- Sits in the end wall of a robot's upper arm, between the shoulder motor and its gear set, and keeps the gear's grease out of the motor. 300 a year.
- Datum: the face on which the gear ring rests.
- Arm: Ø86 bore, 9 mm long, starting 4 mm behind the datum; round it a flat seat in a Ø119 recess. Sixteen M5 threads and, midway between two of them, a Ø5 dowel hole on Ø100.
- Gear ring: Ø110, clamped by those sixteen screws.
- Motor face: 13 mm behind the datum. Ø50 pilot 3 mm long, four M5 screws on Ø70, the first 45° round from the dowel, Ø14 shaft.
- The gear's input hub, Ø26, reaches 1.5 mm behind the datum.
- Shaft seal 14 × 26 × 6; O-ring 84 × 1.5 to the gear ring.
- Peak torque 255 Nm.

Motor and gear have to share one axis, and a cast wall is a poor place to cut both seats. This turned disc carries them: a Ø110 recess 3 mm deep for the gear ring in front, a Ø50 recess for the motor's pilot behind, and an Ø86.04 hub between them that is pressed into the arm. Hub, motor pilot and seal seat are cut in one chucking. The gear ring's recess faces the other way, so it is turned second, with the hub held in soft jaws bored to its size.

The flange is a 4 mm web under the gear ring, and the sixteen screws clamp it on their way into the arm. The dowel's hole here is 0.1 mm large, so the pin locates gear to arm and does not fight the press fit.

The shaft seal sits in a Ø26 bore behind a small lip, and a pocket in front clears the input hub by 0.5 mm. The motor's threads are blind, so no grease follows them. An O-ring groove faces the gear ring. Material is 7075.

CAD program (build123d, mm):

```python
"""J2 adapter. Pressed into the arm's end wall. It carries the motor on one side and the gear ring on the other, with a shaft seal and an O-ring between them."""

import math
from collections import namedtuple
from build123d import *

LEAD_IN = 0.5
HUB_PRESS = 0.04
PITCH = {2.5: 0.45, 3: 0.5, 4: 0.7, 5: 0.8, 6: 1.0, 8: 1.25, 10: 1.0, 16: 1.5}
CLEAR = {3: 3.4, 4: 4.5, 5: 5.5, 6: 6.6, 8: 9, 10: 11}
DOWEL_PLAY = 0.1  # where a dowel's hole and its pilot come from two machines
DRUM_HALF = 75
DRUM_WALL_IN = 59
J5_BOLTS = 74
Seal = namedtuple("Seal", "shaft d width")
Unit = namedtuple("Unit", "size teeth d t ring_d ring_t bolts count m ring_bolts ring_count recess bore shaft tail o_ring hole seal grams")
J5_UNIT = Unit(17, 100, 80, 8, 60, 8.5, J5_BOLTS, 12, 3, 52, 12, 1.5, 0, 8, 15, 42, 36, Seal(60, 68, 4), (105, 85, 180, 90))
CupSet = namedtuple("CupSet", "size teeth d t pilot_d pilot_t length bolts count m recess boss_d boss_t boss_bore boss_bolts boss_count boss_m bore shaft o_ring grams")
J2_SET = CupSet(32, 120, 110, 17, 90, 3, 44, 100, 16, 5, 3, 52, 12, 26, 40, 8, 8, 14, 26, 84, (170, 470, 260))
MOUNT_D, MOUNT_WEB, MOUNT_HUB, J2_INPUT_SEAL, J2_GENERATOR_BACK = 118, 4, 86, Seal(14, 26, 6), 1.5
O_CORD, O_GROOVE, O_GROOVE_DEPTH = 1.5, 2.1, 1.15
Motor = namedtuple("Motor", "watts frame pilot pilot_t bolts count m flange shaft shaft_length stator brake encoder socket grams")
MOTOR_400 = Motor(400, 60, 50, 3, 70, 4, 5, 7, 14, 30, 68, 22, 20, 68, 1500)
MOTOR_600 = MOTOR_400._replace(watts=600, stator=86, socket=86, grams=1900)
J2_MOTOR_SEAT = DRUM_WALL_IN
Holes = namedtuple("Holes", "face spots d depth kind head", defaults=("drill", None))
Seat = namedtuple("Seat", "face d depth lead", defaults=(LEAD_IN,))


def face(origin, normal, u):
    return Plane(origin=origin, x_dir=u, z_dir=normal)


def flip(plane):
    return face(plane.origin, -plane.z_dir, plane.x_dir)


def polar(r, angle):
    return (r * math.cos(math.radians(angle)), r * math.sin(math.radians(angle)))


def circle_of(d, count, start=0):
    return tuple(polar(d / 2, start + 360 * k / count) for k in range(count))


def corners(w, h, u=0, v=0):
    return tuple((u + a * w / 2, v + b * h / 2) for a, b in ((1, 1), (-1, 1), (-1, -1), (1, -1)))


def outline(points, radius=0):
    turning = sum(a[0] * b[1] - a[1] * b[0] for a, b in zip(points, [*points[1:], points[0]]))
    with BuildSketch() as sketch:
        Polygon(*(points if turning > 0 else points[::-1]), align=None)
        if radius:
            fillet(sketch.vertices(), radius)
    return sketch.sketch


def chamfered(profile):
    """A corner with a third number is broken by that much."""
    points = []
    for before, corner, after in zip(profile[-1:] + profile[:-1], profile, profile[1:] + profile[:1]):
        if len(corner) < 3 or not corner[2]:
            points.append(tuple(corner[:2]))
            continue
        for other in (before, after):
            share = corner[2] / math.dist(corner[:2], other[:2])
            points.append(tuple(c + (o - c) * share for c, o in zip(corner[:2], other)))
    return points


def spin(profile, plane=Plane.XY, mode=Mode.ADD):
    """Revolves (r, z) corners about a plane's z."""
    section = face(plane.origin, -plane.y_dir, plane.x_dir)
    revolve(section * outline(chamfered(profile)), Axis(plane.origin, plane.z_dir), mode=mode)


def drill_depth(holes):
    return holes.depth + (3 * PITCH[holes.d] if holes.kind == "tap" else 0)


def cut(*features):
    for f in features:
        if isinstance(f, Seat):
            r = f.d / 2
            mouth = [(r, -f.lead), (r + f.lead, 0)] if f.lead else []
            spin([(0, -f.depth), (r, -f.depth), *mouth, (r + f.lead, 1), (0, 1)], f.face, Mode.SUBTRACT)
            continue
        r = f.d / 2
        low = [(0, -drill_depth(f)), (r - PITCH[f.d] / 2, -drill_depth(f)), (r - PITCH[f.d] / 2, -f.depth)] if f.kind == "tap" else [(0, -f.depth)]
        top = [(r, -f.head[1]), (f.head[0] / 2, -f.head[1]), (f.head[0] / 2, 0)] if f.head else [(r, 0)]
        with BuildPart() as tool:
            spin([*low, (r, -f.depth), *top, (0, 0)])
        with Locations(f.face), Locations(*f.spots):
            add(tool.part, mode=Mode.SUBTRACT)


DOWN = (0, 0, -1)


def side(sign, x, z=0, u=DOWN):
    """A face that looks along +x or -x, about a joint's axis."""
    return face((sign * x, 0, z), (sign, 0, 0), u)


J2_AT = side(1, DRUM_HALF - J2_SET.recess)


def flange_spots(unit, count=None):
    return circle_of(unit.bolts, count or unit.count, 0 if unit is J5_UNIT else 180 / unit.count)


def dowel_spot(unit):
    """Midway between two screws."""
    return ((unit.bolts if unit is J2_SET else unit.ring_bolts) / 2, 0)


def motor_spots(motor):
    return circle_of(motor.bolts, motor.count, 45)


J2_WALL = J2_AT.origin.X - J2_MOTOR_SEAT
MOUNT_PILOT, MOUNT_SEAL = MOTOR_600.pilot_t + 0.2 - J2_WALL, -J2_GENERATOR_BACK - 2
MOUNT_PROFILE = [(MOTOR_600.pilot / 2, -J2_WALL, LEAD_IN), ((MOUNT_HUB + HUB_PRESS) / 2, -J2_WALL, LEAD_IN), ((MOUNT_HUB + HUB_PRESS) / 2, -MOUNT_WEB), (MOUNT_D / 2, -MOUNT_WEB, 0.3),
                 (MOUNT_D / 2, J2_SET.recess, 0.3), (J2_SET.d / 2, J2_SET.recess, LEAD_IN), (J2_SET.d / 2, 0), (J2_SET.shaft / 2 + 2, 0), (J2_SET.shaft / 2 + 2, MOUNT_SEAL + 1.5),
                 (J2_INPUT_SEAL.d / 2 - 3, MOUNT_SEAL + 1.5), (J2_INPUT_SEAL.d / 2 - 3, MOUNT_SEAL), (J2_INPUT_SEAL.d / 2, MOUNT_SEAL), (J2_INPUT_SEAL.d / 2, MOUNT_PILOT, 0.3),
                 (MOTOR_600.pilot / 2, MOUNT_PILOT)]
MOUNT_CUTS = [Holes(Plane.XY, flange_spots(J2_SET), CLEAR[J2_SET.m], MOUNT_WEB), Holes(Plane.XY, (dowel_spot(J2_SET),), J2_SET.m + DOWEL_PLAY, MOUNT_WEB),
              Holes(flip(Plane.XY.offset(-J2_WALL)), motor_spots(MOTOR_600), MOTOR_600.m, 8.3, "tap")]


def o_ring_radius(unit):
    return (unit.o_ring + O_CORD) / 2


with BuildPart() as part:
    spin(MOUNT_PROFILE)
    spin(list(corners(O_GROOVE, 2 * O_GROOVE_DEPTH, o_ring_radius(J2_SET))), mode=Mode.SUBTRACT)
    cut(*MOUNT_CUTS)

result = part.part
```
